A box on the side of a robot's gripper plate takes 19 wires from a contact block to a cable receptacle. Measure from the top edge of its back, at mid-width; the back lies on the plate's flat.

The contact block, 92 wide, 16 long and 21.5 high, fills the top rear corner; its underside and front are open over the middle 72 mm for wires. M4 screws run from the outer end into the plate at ±41.5 mm, 8.5 and 26 down. Two 4 mm pins at ±41.5, 17 down, pass through the block and reach 24 mm from the back. The receptacle faces outward: 41 mm square flange, M3 × 10 screws on a 31.75 mm square entering 6.35 mm, 31.75 mm body reaching 11.4 mm inside with its cups. Each wire has 95 mm to stow, and the inside is potted from the back. There is room for 100 × 60 × 48 mm. Oil mist; 1,000 a year.

The loads are small, so 6061-T6 is strong enough, and it mills and anodises well. At 1,000 a year it is cut from bar in two set-ups, from the back and from the front.

The 41 mm flange sets the height at 42 mm. The length is 54 mm: a 42 mm deep cavity for the wire loops and a 12 mm front wall, thick enough for M3 holes drilled 9 mm deep.

The cavity is 72 × 28 mm and opens at the back, so the same opening serves for wiring and potting. Its 9 mm corners let a stout cutter reach the bottom. A 33 mm hole from the front clears the receptacle's body and leaves 4.5 mm of metal above and below.

The side walls are 10 mm thick because the long screws run inside them, in 4.5 mm clearance holes. The pins press into 3.98 mm holes, 8 mm deep beyond the block.

The model, in CadQuery:

```python
"""Module housing."""

import cadquery as cq

REAM_RUNOUT = 1.5
FLANGE_TAP = (3, 0.5, 2.5, 7.5, 9)
MODULE_W, MODULE_L, MODULE_H = 92, 54, 42
BLOCK_L, BLOCK_H = 16, 21.5
FIXING_X, UPPER_SCREW_Z, LOWER_SCREW_Z, MODULE_SCREW_CLEAR = (-41.5, 41.5), -8.5, -26, 4.5
UPPER_SCREWS = [(x, UPPER_SCREW_Z) for x in FIXING_X]
MODULE_SCREWS = UPPER_SCREWS + [(x, LOWER_SCREW_Z) for x in FIXING_X]
MODULE_PIN_L = 30
MODULE_PIN_OUT = 6
MODULE_PIN_Z = -17
MODULE_PIN_PILOT = 3.8
MODULE_PIN_TIGHT = 3.98
MODULE_PINS, MODULE_PIN_IN = [(x, MODULE_PIN_Z) for x in FIXING_X], MODULE_PIN_L - MODULE_PIN_OUT
CAVITY_W, CAVITY_H, CAVITY_L, CAVITY_R, CAVITY_Z = 72, 28, 42, 9, -19  # potted from the back after wiring
SOCKET_HOLE_D, SOCKET_HOLE_DEPTH = 33, 22
FLANGE_PITCH = 31.75


def tapped(points, tap):
    """Cut a blind tapped hole at each point, from the workplane into the part."""
    major, _, drill, thread_depth, drill_depth = tap
    return points.cboreHole(drill, major, thread_depth, drill_depth)


FLANGE_SCREWS = [(i * FLANGE_PITCH / 2, j * FLANGE_PITCH / 2) for i in (-1, 1) for j in (-1, 1)]

front = cq.Workplane("XZ", origin=(0, -MODULE_L, 0))
back = cq.Workplane(cq.Plane(origin=(0, 0, 0), xDir=(1, 0, 0), normal=(0, 1, 0)))

cavity = (
    cq.Workplane("XZ")
    .center(0, CAVITY_Z)
    .rect(CAVITY_W, CAVITY_H)
    .extrude(CAVITY_L)
    .edges("|Y")
    .fillet(CAVITY_R)
)

housing = (
    cq.Workplane("YZ")
    .polyline([
        (-MODULE_L, -MODULE_H),
        (0, -MODULE_H),
        (0, -BLOCK_H),
        (-BLOCK_L, -BLOCK_H),
        (-BLOCK_L, 0),
        (-MODULE_L, 0),
    ])
    .close()
    .extrude(MODULE_W / 2, both=True)
    .cut(cavity)
)
housing = (
    housing.copyWorkplane(back)
    .pushPoints([(x, -z) for x, z in MODULE_PINS])
    .cboreHole(MODULE_PIN_PILOT, MODULE_PIN_TIGHT, MODULE_PIN_IN, MODULE_PIN_IN + REAM_RUNOUT)
)
housing = housing.copyWorkplane(front).pushPoints(MODULE_SCREWS).hole(MODULE_SCREW_CLEAR)
housing = (
    housing.pushPoints([(0, -MODULE_H / 2)])
    .hole(SOCKET_HOLE_D, SOCKET_HOLE_DEPTH)
)
housing = tapped(housing.pushPoints([(x, z - MODULE_H / 2) for x, z in FLANGE_SCREWS]), FLANGE_TAP)

result = housing
```
